On top of our field robot, a shelf carries the antennas. This part links the right-hand post to the shelf and to the shelf's end bracket.

Datum: the middle of the post's upper bolt square, on its rear face; x outboard, y rearward, z up. The post has M8 places at x ±50, z ±50, and is 124 mm wide. The shelf's underside is at z 93.5. One of its M5 studs points down at x −35, y 25, and a 6 mm antenna cable comes through it at x 61, y 22, in a 14 mm grommet hole. The end bracket's inner face is at x 120, with M8 places at y −22, z −40 and 60; its own top flange lies under the shelf from x 92 outward.

Your share of the load is 4.5 kg, with jolts of 3 g, outdoors. Make it for 30 robots a year.

Three faces have to be met, each square to the others, so one folded sheet does it: a plate behind the post, a flange back under the shelf, and a tab forward along the bracket.

The load is small. 4.5 kg at 3 g is about 130 N, and at 120 mm outboard that makes 16 N m on a plate some 150 mm high. 2 mm stainless 304 is ample, and it needs no paint. Three of the post's four bolt places are enough: the two outboard ones and the upper inboard one.

The shelf flange is 45 mm deep, which holds both the stud's 5.5 mm hole and the cable's 14 mm hole. It ends at x 90, 2 mm short of the bracket's own flange. The tab reaches 38 mm forward, 16 beyond its two 9 mm holes.

CAD program (build123d, mm):

```python
"""Right head plate. Reaches out from behind a post's head to the shelf's end bracket; the origin is the middle of the head."""

from build123d import *

X = Vector(1, 0, 0)
Z = Vector(0, 0, 1)
CLEAR = {3: 3.4, 4: 4.5, 5: 5.5, 6: 6.6, 8: 9, 10: 11}  # clearance holes
PORTAL = 720
BEAM_Z = 600
PITCH, EDGE = 100, 12  # bolt grid, and its distance from the edges
HAT_W = PITCH + 2 * EDGE
ROW = (-PITCH / 2, PITCH / 2)
POST_X = 375
HEAD_Z = BEAM_Z + 4 * PITCH
SHELF_Z = 1095
SHELF_T = 1.5
HEAD_T, HEAD_FLANGE, HEAD_TAB = 2, 45, 38
HEAD_TOP = SHELF_Z - SHELF_T
BRACKET_X = 497
BRACKET_FLANGE = 30
BRACKET_BOLT_Y, BRACKET_ROWS = 698, (HEAD_Z - 40, HEAD_Z + 60)
POST_STUD = (POST_X - 35, PORTAL + 25)  # flush studs
HEAD_BOLTS = [(ROW[1], ROW[0]), (ROW[1], ROW[1]), (ROW[0], ROW[1])]  # outward and up from the middle of a post's head
MOUNT_X = 436
MOUNT_Y = 684
MOUNT_CABLE = 58
GROMMET_HOLE = 14


def folded(points, t, plane):
    """Section of a sheet that lies to the left of the points, with square bends of one thickness inside radius."""
    corners = [Vector(p) for p in points]
    left = [Z.cross((b - a).normalized()) * t for a, b in zip(corners, corners[1:])]
    inner = [corners[0] + left[0], *(p + a + b for p, a, b in zip(corners[1:], left, left[1:])), corners[-1] + left[-1]]
    with BuildSketch(plane) as section:
        with BuildLine():
            Polyline(*corners, *inner[::-1], close=True)
        make_face()
        for p, q, a, b in zip(corners[1:], inner[1:], left, left[1:]):
            outside, inside = (p, q) if a.cross(b).Z > 0 else (q, p)
            fillet(section.vertices().sort_by_distance(inside)[0], t)
            fillet(section.vertices().sort_by_distance(outside)[0], 2 * t)
    return section.sketch


def holes(points, d, plane=Plane.XY):
    with BuildSketch(plane) as pattern:
        with Locations(*points):
            Circle(d / 2)
    return pattern.sketch


t, inner, outer, low, top = HEAD_T, -HAT_W / 2, BRACKET_X - HEAD_T - POST_X, -HAT_W / 2, HEAD_TOP - HEAD_Z
with BuildPart() as plate:
    extrude(folded([(outer, -HEAD_TAB), (outer, t), (inner, t)], t, Plane.XY.offset(low)), top - low - 3 * t, dir=Z)
    extrude(folded([(HEAD_FLANGE, top), (0, top), (0, top - 4 * t)], t, Plane.YZ.offset(inner)), outer - inner - BRACKET_FLANGE, dir=X)
    extrude(holes(HEAD_BOLTS, CLEAR[8], Plane.XZ), t, both=True, mode=Mode.SUBTRACT)
    extrude(holes([(BRACKET_BOLT_Y - PORTAL, z - HEAD_Z) for z in BRACKET_ROWS], CLEAR[8], Plane.YZ), outer, mode=Mode.SUBTRACT)
    extrude(holes([(POST_STUD[0] - POST_X, POST_STUD[1] - PORTAL)], CLEAR[5]), top, mode=Mode.SUBTRACT)
    extrude(holes([(MOUNT_X - POST_X, MOUNT_Y + MOUNT_CABLE - PORTAL)], GROMMET_HOLE), top, mode=Mode.SUBTRACT)

result = plate.part
```
